The driven wheel of a small race car wears a rubber band as its tyre: 32.3 mm across when free, 12.7 mm wide and 0.9 mm thick, to be stretched by about a fifth. The wheel turns with a plain 3.175 mm steel axle and sits flush with its end, 71 mm from the car's middle. A bearing tube 6.35 mm across ends at 58.9 mm, and the wheel's hub should start 0.6 mm beyond it; the deck's edge is at 50.8 mm. Each wheel passes 9 mN·m and carries up to 6 N, outdoors, and 6,000 are needed a year.

At 38.6 mm the tread stretches the band by 19 %, which holds it by its own tension. The tread falls away by 0.8 degrees from its middle to both sides. That is the mould's draft. It does not centre the band, whose tension draws it down the slope if anywhere, but on so slight a slope friction holds the band where it is put. The mould parts at the middle, where the band hides the line.

The wheel is a cup, open toward the car. Its 16 mm rim reaches over the end of the bearing tube, so a wide tread stands only 2 mm past the axle's end.

The hub is 11.5 mm long, from 59.5 mm out to the axle's end. Its bore of 3.08 mm grips by 0.095 mm along nearly that whole length.

Polypropylene stretches over the axle without cracking. The rim is 2 mm thick and the web 1.8 mm, with five ribs 1.1 mm thick behind it to stiffen it without thick spots that would sink.

The part in CadQuery (millimetres):

```python
"""Rear wheel. A cup, open toward -z. The mould parts in the middle of the tread, under the tyre.

z = 0 is the middle of the tread, 65 mm from the car's middle, and z points away from the car.
"""

import math
import cadquery as cq

AXLE_L = 142
PRESS_BORE = 3.08  # the wheels are pressed on the plain ends until they are flush
DRAFT = 1
TREAD_DRAFT = 0.8
HUB_D, HUB_L, BORE_CHAMFER = 6.4, 11.5, 0.3
REAR_WHEEL_D, REAR_WHEEL_W, REAR_RIM_T, REAR_WHEEL_X = 38.6, 16, 2, 65
REAR_WEB_T = 1.8
RIBS, RIB_T, RIB_H, RIB_ROOT_R = 5, 1.1, 3.5, 0.4
RIM_EDGE_R = 0.5


def slope(degrees):
    return math.tan(math.radians(degrees))


def half_section(*points):
    """A closed outline of (radius, height), to be revolved about z."""
    return cq.Workplane("XZ").polyline(points).close()


def inside_corners(part):
    """The sharp hollow edges around the ribs, which a moulding has rounded."""
    rib_end = web_back - RIB_H
    around_ribs = cq.selectors.BoxSelector((-inner, -inner, rib_end - 0.1), (inner, inner, web_back + 0.1))
    # the straight edges at the ribs' free ends stay sharp
    return part.edges(around_ribs).filter(lambda e: e.Center().z > web_back - 0.01 or e.geomType() != "LINE" and not is_rib_end_side(e, rib_end))


def is_rib_end_side(e, rib_end):
    """Whether an edge is a long side of a rib's free end."""
    start, end = e.startPoint(), e.endPoint()
    at_end = abs(start.z - rib_end) < 0.01 and abs(end.z - rib_end) < 0.01
    return at_end and e.Length() > 2 * RIB_T


REAR_WEB_Z = AXLE_L / 2 - REAR_WHEEL_X  # outer face of web and hub, from the middle of the tread

half, tread, inner = REAR_WHEEL_W / 2, REAR_WHEEL_D / 2, REAR_WHEEL_D / 2 - REAR_RIM_T
edge, web_back, hub_end = tread - half * slope(TREAD_DRAFT), REAR_WEB_Z - REAR_WEB_T, REAR_WEB_Z - HUB_L

wheel = half_section(
    (PRESS_BORE / 2 + BORE_CHAMFER, hub_end), (HUB_D / 2 - HUB_L * slope(TREAD_DRAFT), hub_end), (HUB_D / 2, web_back),
    (inner - (half + web_back) * slope(DRAFT), web_back), (inner, -half), (edge, -half), (tread, 0), (edge, half), (inner, half),
    (inner - (half - REAR_WEB_Z) * slope(10 * DRAFT), REAR_WEB_Z), (PRESS_BORE / 2 + BORE_CHAMFER, REAR_WEB_Z),
    (PRESS_BORE / 2, REAR_WEB_Z - BORE_CHAMFER), (PRESS_BORE / 2, hub_end + BORE_CHAMFER),
).revolve(360, (0, 0, 0), (0, 1, 0))

wheel = (
    wheel.edges("%CIRCLE")
    .filter(lambda e: e.radius() > HUB_D and abs(e.Center().z) > REAR_WEB_Z - 0.01)
    .fillet(RIM_EDGE_R)
)

rib_l, narrowing = inner - HUB_D / 2 + RIB_T, 2 * RIB_H * slope(DRAFT)
rib = (
    cq.Workplane("XY")
    .rect(rib_l, RIB_T)
    .workplane(offset=-RIB_H)
    .rect(rib_l - narrowing, RIB_T - narrowing)
    .loft()
    .val()
)
ribs = (
    cq.Workplane("XY", origin=(0, 0, web_back))
    .polarArray((inner + HUB_D / 2) / 2, 180 / RIBS, 360, RIBS)
    .eachpoint(lambda loc: rib.moved(loc))
)
wheel = wheel.union(ribs)

result = inside_corners(wheel).fillet(RIB_ROOT_R)
```
